This rod pulls the magnetic core of an inductive position sensor to and fro as a wire bonder's tool rises and falls. At one end it screws into a yoke with an M3 thread 8 mm deep, whose end face is 18 mm from the axis of the pin that drives it, and a 1.5 mm locknut fixes the setting; at the other it carries the core, 4 mm thick and 20 mm long with an M2 thread 6 mm deep, whose near face must stand 120.5 mm from the same pin. The rod runs 16 mm back and forth and enters the sensor's 4.1 mm bore, where nothing but the core may disturb the magnetic field. Loads are only the sensor's slight drag, in a clean, dry room, and 300 rods are needed yearly.

Only the core may act on the sensor's field, so the rod is of 303 stainless steel, which is practically non-magnetic. Ordinary steel would add to the reading as it moved in.

I keep the rod 3 mm thick right up to the core. That suits the yoke's M3 thread without turning the shank, and leaves 0.55 mm all round in the 4.1 mm bore. It is cut from drawn rod, and only its ends are worked on the lathe.

The M3 thread is 14 mm long. About 6 mm sits in the yoke and 1.5 mm under the locknut, and the rest lets the nut back off while the length is set.

At the other end the rod steps down to M2, and the shoulder at 120.5 mm places the core. A neck of 1.5 mm diameter, 1.3 mm long, clears the end of the thread, so that the core seats square on the shoulder. The M2 thread beyond it is 3.7 mm long.

The model, in CadQuery:

```python
"""Sensor rod."""

import cadquery as cq

YOKE_L = 18
CORE_AT = 120.5

start, end = YOKE_L - 6, CORE_AT + 5
result = (
    cq.Workplane("XZ")
    .polyline([
        (0, start),
        (1.1, start),
        (1.5, start + 0.4),
        (1.5, CORE_AT),
        (0.75, CORE_AT),
        (0.75, CORE_AT + 1.3),
        (1, CORE_AT + 1.3),
        (1, end - 0.3),
        (0.7, end),
        (0, end),
    ])
    .close()
    .revolve(360, (0, 0, 0), (0, 1, 0))
)
```
